Front half of a toy robot's gearbox; the rear half closes it at y = 0. Heights z are from the floor, x from the upright centre line. All axes lie at y = 0.

- Motor: 20.1 × 15.1 × 25 mm, top face z 49, with a 6.15 mm boss above and a 10 mm cap below.
- Spindle: 3 mm, lower end z 60.1, with a 24.7 mm gear at z 61.7 to 63.9.
- Side shafts: 2 mm, x ±14.5, top z 65.5; 4 mm journals at z 28.4 to 32.8; feet stand at z 24.4; 18 mm gears at z 56 to 58.2, with 8 mm clutch dogs on top to z 59.9. The dog at x 14.5 carries the pinion that drives the spindle gear.
- Back stop: a plate 7.8 mm wide, 15 mm deep and 0.9 mm thick, round the side shaft at x −14.5, underside z 59.9. A spring under the case's ceiling presses it down; the case keeps it from turning and lets it lift 0.8 mm.
- Axles: 2 mm, z 20, from x ±8.6 outward; 15.2 mm crown gears at x 10.4 to 18.6, then 2.8 mm journals.
- Leg shell: 3.6 mm screw bosses, tops at y −1.2, at x ±18.8, z 33.4 and x ±12, z 9. It also carries the wheels, which mesh with pinions on the axles' outer ends.

The spindle takes about 14 mN·m at most. Greased, indoors. 100,000 a year, assembled by hand without adjusting.

Since all axes share one plane, I split the case there. Each shaft is laid into an open half bearing and rolls into mesh, and the mould needs no slides. Acetal runs well on steel and nylon, so the case is its own bearing: 3.15 mm for the spindle, 2.15 mm for the shafts and 4.2 mm for the large journals.

The front walls are 1.1 to 1.2 mm thick. The block stays narrow at the motor pinion, and the 18 mm side gears stand out through its open sides. The spindle gear is wider than the case is deep and passes through a window in the front. Wings at the foot enclose the crown gears.

Two 1.6 mm dowels, at opposite ends, line up the halves and so set the bearings without fitting. Six bosses cross the split to reach the other half's wall, where short screws hold. They are cored from outside against sink marks. Four 1.2 mm ears meet the leg shell's bosses.

The part in CadQuery (millimetres):

```python
"""Gear case."""

import math
import cadquery as cq

RIB = 1.0
CORE_DRAFT = 0.75
SMALL_SCREW_L = 4.75
SMALL_PILOT, SMALL_CLEAR, SMALL_BOSS = 1.35, 2.1, 3.6
MODULE = 0.5
MOTOR_TEETH = 24
SIDE_TEETH = 34
PINION_TEETH = 10
WHEEL_TEETH = 32
SHAFT_D = 2.0
SPINDLE_D = 3.0
PLAY = 0.2
COLLAR_D = 2.8
MOTOR_Z = 49.0
MOTOR_L = 25.0
MOTOR_BOSS_D = 6.15
MOTOR_CAP_D = 10.0
MOTOR_CAP_H = 2.3
SIDE_X = MODULE * (MOTOR_TEETH + SIDE_TEETH) / 2
WHEEL_R = 9.5
AXLE_Z = WHEEL_R + MODULE * (WHEEL_TEETH + PINION_TEETH) / 2
GEAR_W = 2.2
SIDE_GEAR_Z = 56.0
SPINDLE_HUB_D = 6.0
DOG_T = 1.7
STOP_T = 0.9
STOP_LIFT = 0.8
JOURNAL_D = 4.0
AXLE_X0 = 8.6
AXLE_X1 = 26.8
STEP_Z = 24.4
SPINDLE_Z0 = 60.1
CASE_DEPTH, CASE_ROOM, WING_DEPTH, WING_ROOM, CASE_TOP, CASE_CEILING = 8.8, 7.7, 9.2, 8.0, 65.6, 64.35
CASE_NECK_DEPTH, CASE_NECK_ROOM = 6.0, 4.8
DOWEL_D = 1.6
DOWEL_L = 1.8
FOOT_DOWEL = (6.8, 14.9)
NECK_DOWEL = (-10.6, 67.3)
# outlines are (x0, x1, z0, z1)
CASE_BLOCKS = [
    ((-11.4, 11.4, 22.6, 50.3), CASE_DEPTH),
    ((-9, 9, 17.7, 24), CASE_DEPTH),
    ((-9.6, 9.6, 49, 60), CASE_DEPTH),
    ((-17.4, 17.4, 58.9, CASE_TOP), CASE_DEPTH),
    ((-9, 9, 64.4, 74), CASE_NECK_DEPTH),
    *(((x - 2, x + 2, z - 2, z + 2), DOWEL_L + 1.4) for x, z in (FOOT_DOWEL, NECK_DOWEL)),
]
CASE_POCKETS = [
    ((-10.2, 10.2, 23.85, 49.15), CASE_ROOM),
    ((-11, 11, 23.85, 28.75), CASE_ROOM),
    ((-8.4, 8.4, 17, 22.6), CASE_ROOM),
    ((-12, 12, 50.3, 59.1), CASE_ROOM),
    ((-19, 19, 61.1, CASE_CEILING), CASE_ROOM),
    ((-10.4, 10.4, 61.15, 64.3), 12.8),
    ((-7.8, 7.8, CASE_TOP, 72.8), CASE_NECK_ROOM),
]
WING, WING_POCKET, DOG_POCKET = (8.5, 20.9, 10.9, 31.5), (10.2, 18.8, 12, 28.75), (10.1, 19, 58, 62)
SHAFT_STEP = (13.6, 15.4, 22.8, STEP_Z)
LID_SCREWS = [(6.3, 19.9), (-6.3, 19.9), (7.4, 52.4), (-7.4, 52.4)]
NECK_SCREWS = [(4.9, 69.2), (-4.9, 69.2)]  # they hold the halves together over the upper bearings
LID_TIES = [(4.9, 8.6, 18.8, 22.9), (5.9, 8.9, 49.4, 52.4)]  # from the first four bosses to the motor's end walls
CASE_SCREWS = [(18.8, 33.4), (-18.8, 33.4), (12, 9), (-12, 9)]  # their bosses stand 0.1 off the wings, and set the wheels' mesh
EAR_T, EAR_D = 1.2, 4.4
STOP_Z = SIDE_GEAR_Z + GEAR_W + DOG_T
RUN = 0.15  # play of a shaft in a moulded bearing


def pad(outline, depth):
    """A drafted block or pocket from the split plane toward -y."""
    x0, x1, z0, z1 = outline
    return (
        cq.Workplane("XZ", origin=((x0 + x1) / 2, 0, (z0 + z1) / 2))
        .rect(x1 - x0, z1 - z0)
        .extrude(depth, taper=CORE_DRAFT)
    )


def well(outline, floor, mouth, draft=0.6):
    """A block that has its outline at the depth floor, and widens toward the mouth."""
    x0, x1, z0, z1 = outline
    grow = 2 * (mouth - floor) * math.tan(math.radians(draft))
    return (
        cq.Workplane("ZX", origin=((x0 + x1) / 2, -mouth, (z0 + z1) / 2))
        .rect(z1 - z0 + grow, x1 - x0 + grow)
        .extrude(mouth - floor, taper=draft)
    )


def post(at, d, start, end, draft=CORE_DRAFT):
    """A round post or hole between two depths, d across at the start; it narrows by the draft."""
    length = abs(end - start)
    origin = cq.Vector(at[0], -start, at[1])
    way = cq.Vector(0, -math.copysign(1, end - start), 0)
    if not draft:
        return cq.Solid.makeCylinder(d / 2, length, origin, way)
    return cq.Solid.makeCone(d / 2, d / 2 - length * math.tan(math.radians(draft)), length, origin, way)


def upright(x, d, z0, z1):
    return cq.Workplane("XY", origin=(x, 0, z0)).circle(d / 2).extrude(z1 - z0)


def pair(outlines):
    """The outlines on the +x side, and their mirror images."""
    return [o for x0, x1, z0, z1 in outlines for o in ((x0, x1, z0, z1), (-x1, -x0, z0, z1))]


def ear(at):
    """A lug on the wing, for a screw into the leg shell."""
    way = math.copysign(1, AXLE_Z - at[1])
    r = EAR_D / 2
    return (
        cq.Workplane("XZ", origin=(at[0], 0, at[1]))
        .moveTo(-r, 0)
        .threePointArc((0, -way * r), (r, 0))
        .lineTo(r, way * 2.8)
        .lineTo(-r, way * 2.8)
        .close()
        .extrude(EAR_T)
    )


# the outer blocks
skin = pad(*CASE_BLOCKS[0])
for outline, depth in CASE_BLOCKS[1:] + [(o, WING_DEPTH) for o in pair([WING])]:
    skin = skin.union(pad(outline, depth))

# the room inside, less the walls that stand in it
room = pad(*CASE_POCKETS[0])
for outline, depth in (
    CASE_POCKETS[1:]
    + [(o, WING_ROOM) for o in pair([WING_POCKET])]
    + [(o, CASE_ROOM) for o in pair([DOG_POCKET])]
):
    room = room.union(pad(outline, depth))
for outline in pair([SHAFT_STEP]):
    room = room.cut(well(outline, 0, 9))
for outline in pair(LID_TIES):
    room = room.cut(well(outline, 0, CASE_DEPTH))
back_stop = (-SIDE_X - RIB / 2, -SIDE_X + RIB / 2, STOP_Z + STOP_T + STOP_LIFT, CASE_TOP)
room = room.cut(well(back_stop, CASE_ROOM - 2, CASE_DEPTH))  # over the back stop

# Half of the gear case, split in the plane of all shafts; two dowels line the halves up.
part = (
    skin.cut(room)
    .cut(upright(0, MOTOR_CAP_D + RUN, MOTOR_Z - MOTOR_L - MOTOR_CAP_H - 0.3, 25))
    .cut(upright(0, MOTOR_BOSS_D + 0.1, MOTOR_Z, MOTOR_Z + 2))
    .cut(upright(0, SPINDLE_HUB_D + 0.6, SPINDLE_Z0, 62))
    .cut(upright(0, SPINDLE_D + RUN, 63, 67))
    .cut(upright(0, SPINDLE_D + 0.8, 70, 75))
)
for side in (1, -1):
    part = part.cut(upright(side * SIDE_X, JOURNAL_D + PLAY, 28, 32))
    part = part.cut(upright(side * SIDE_X, SHAFT_D + RUN, 63, 67))
    for d, x0, x1 in ((SHAFT_D + RUN, AXLE_X0 - 0.5, SIDE_X), (COLLAR_D + RUN, SIDE_X + 1, AXLE_X1)):
        part = part.cut(
            cq.Workplane("YZ", origin=(side * x0, 0, AXLE_Z)).circle(d / 2).extrude(side * (x1 - x0))
        )

# ears, screw bosses and dowels
bosses = [(at, CASE_ROOM) for at in LID_SCREWS] + [(at, CASE_NECK_ROOM) for at in NECK_SCREWS]
for at in CASE_SCREWS:
    part = part.union(ear(at))
for at, depth in bosses:
    part = part.union(post(at, SMALL_BOSS, -depth, depth + 0.5, -0.5))
for at in (FOOT_DOWEL, NECK_DOWEL):
    part = part.union(post(at, DOWEL_D, 0, 0.4 - DOWEL_L, 0))
    part = part.union(post(at, DOWEL_D, 0.4 - DOWEL_L, -DOWEL_L, 35))

# screw holes, and the cores of the bosses
for at in CASE_SCREWS:
    part = part.cut(post(at, SMALL_CLEAR, -1, EAR_T + 1, 0))
for at, depth in bosses:
    part = part.cut(post(at, SMALL_PILOT + 0.05, -depth, -depth + SMALL_SCREW_L - EAR_T + 0.6, 0.5))
for at in LID_SCREWS:
    part = part.cut(post(at, 2, CASE_DEPTH, CASE_DEPTH - 6.5, 1))
for at in NECK_SCREWS:
    part = part.cut(post(at, 2, CASE_NECK_DEPTH, CASE_NECK_DEPTH - 5, 1))

result = part
```
